A 6 kg drone battery is dropped in from above between two upright beam faces, and one such guide on each face must carry it, steer it and keep it from bouncing out, yet release it at a pull on its handle. From the guide's centre line and its lower screw row: M4 screws sit 24 mm to each side at heights 0 and 28, and the beam ends at height 45; the battery's wall stands 13 mm off the face, with two runners filling 24.8 mm between them, a ledge whose underside is at 68 and reaches to 5.5 mm from the face, and a lid edge whose top is at 75, 3.2 mm from the face. Landing shocks triple the weight, batteries change many times a day, and 40,000 guides are needed a year.

Carrying, steering and catching can be one moulding if the plastic bends well, so I use unfilled PA6 on a 3 mm plate.

Two ribs, 3.4 mm wide, stand 12 mm off the beam, 1 mm short of the battery's wall. The ledge rests on their tops. Their rounded corners leave 2.2 mm of each top flat, so a triple-weight landing gives 88 N a guide on about 29 mm², 3 MPa. The ribs stand 25.2 mm apart, so the runners slide between them with 0.4 mm of play in all.

Between the ribs, two slots free a finger 16 mm wide. They end at height 44, about level with the beam's top, so the finger has room to bend back. Its nose overlaps the lid by 2 mm. Over a free length of about 33 mm that strains it by 1.5 x 3 x 2 / 33² = 0.8 %, which PA6 stands repeatedly. The nose slopes on both sides: the long upper slope lets the battery in, and the lower one lets it go when pulled. The lid must also get past the finger's top end before it reaches the nose. A square end would clear a centred lid by only 0.2 mm, but the ribs let the battery shift by 1 mm toward either beam and, as its walls taper, lean by up to 2.5°. At the finger's top that brings the lid's edge 2.5 mm nearer, to 0.7 mm from the plane of the beam's face, so it would land 2.3 mm onto a square end, and still 0.3 mm onto one with a 2 mm bevel. The front edge of that end therefore has a bevel 2.5 mm deep and 6 mm high. Its tip, 0.5 mm thick, stays behind the lid's edge, and the slope leads the lid in. At the nose the edge of a leaning lid is still 1.5 mm nearer, so there the finger bends by 3.5 mm, not 2. That strains it by 1.5 x 3 x 3.5 / 33² = 1.4 %, which PA6 also stands repeatedly.

CAD program (build123d, mm):

```python
"""Battery guide. Two rails carry the battery's ledge; the finger between them snaps over its lid, and lets go at a pull on the handle.
Y is the height, with the lower screw row at 406; Z points from the beam's face to the battery."""

import math
from build123d import *

BEAM_W = 30
BEAM_Y = 150
BATTERY_SEAM = 478
CUT = Mode.SUBTRACT
ALONG_X = Plane.YZ.location  # a sketch (y, z), extruded along X


def outline(points):
    """A sketch on XY through corners (x, y) or (x, y, radius)."""
    corners, turns = [Vector(p[0], p[1]) for p in points], []
    for k, p in enumerate(points):
        c = corners[k]
        a, b = (corners[k - 1] - c).normalized(), (corners[(k + 1) % len(points)] - c).normalized()
        radius, half = p[2] if len(p) > 2 else 0, math.radians(a.get_angle(b)) / 2
        turns.append((c + a * (radius / math.tan(half)), c + (a + b).normalized() * (radius / math.sin(half) - radius), c + b * (radius / math.tan(half))) if radius else (c,))
    edges = []
    for this, after in zip(turns, turns[1:] + turns[:1]):
        if len(this) == 3:
            edges.append(Edge.make_three_point_arc(*this))
        if (after[0] - this[-1]).length > 1e-6:
            edges.append(Edge.make_line(this[-1], after[0]))
    return Face(Wire(edges))


def oblong(length, width, radius=0, x=0, y=0):
    return [(x + i * length / 2, y + j * width / 2, radius) for i, j in ((-1, -1), (1, -1), (1, 1), (-1, 1))]


def prism(points, z0, z1, draft=0):
    """The outline at z0, extruded to z1; it narrows by the draft on the way."""
    sketch = Pos(0, 0, z0) * outline(points)
    if sketch.normal_at().Z * (z1 - z0) < 0:
        sketch = Pos(0, 0, z0) * outline(points[::-1])
    return Solid.extrude_taper(sketch, (0, 0, z1 - z0), draft) if draft else Solid.extrude(sketch, (0, 0, z1 - z0))


def turned(profile):
    """The outline (radius, z), revolved about Z."""
    return Solid.revolve(Plane.XZ * outline(profile), 360, Axis.Z)


PITCH = {2.5: 0.45, 3: 0.5, 4: 0.7, 5: 0.8, 6: 1, 8: 1.25, 10: 1.5}


def drilled(places, d, depth, **words):
    """Holes that go down the Z of each place; words: tap_depth for a thread of size d, ream=True for a fit."""
    return [dict(place=place, d=d, depth=depth, **words) for place in places]


def drill(holes):
    tools = []
    for hole in holes:
        d, depth, thread = hole["d"], hole["depth"], hole.get("tap_depth")
        core = (d - PITCH[d]) / 2 if thread else d / 2
        steps = [(d / 2, -thread), (core, -thread)] if thread else []
        tools.append(hole["place"] * turned([(0, 0.5), (d / 2, 0.5), *steps, (core, -depth), (0, -depth)]))
    add(tools, mode=CUT)


GUIDE_SCREWS = [Pos(x, z, 0) for x in (-24, 24) for z in (406, 434)]
LEDGE_Y = 131.8
LEDGE_Z = BATTERY_SEAM - 4

catch, reach = BATTERY_SEAM + 2.8, BEAM_Y - BEAM_W / 2 - LEDGE_Y + 2
top, bevel, tip = 502, 6, 0.5  # the finger's end, its bevel's height, and the thickness left there, behind the lid of a leaning battery
half = [(31, 396, 4), (31, 446, 4), (20, LEDGE_Z), (10, LEDGE_Z), (10, 450, 0.9), (8, 450, 0.9), (8, top, 3)]
with BuildPart() as guide:
    add(prism(half + [(-p[0], *p[1:]) for p in half[::-1]], 0, 3))
    add([prism(oblong(3.4, LEDGE_Z - 398, 0.6, x, (LEDGE_Z + 398) / 2), 3, 12, 0.6) for x in (-14.3, 14.3)])
    add(ALONG_X * prism([(catch, 3), (catch + 2, reach), (catch + 3, reach), (catch + 12, 3)], -7, 7))
    add(ALONG_X * prism([(top - bevel, 3), (top, tip), (top + 1, tip), (top + 1, 4), (top - bevel, 4)], -9, 9), mode=CUT)  # leads the lid in
    drill(drilled([place * Pos(0, 0, 3) for place in GUIDE_SCREWS], 4.5, 3))

result = guide.part
```
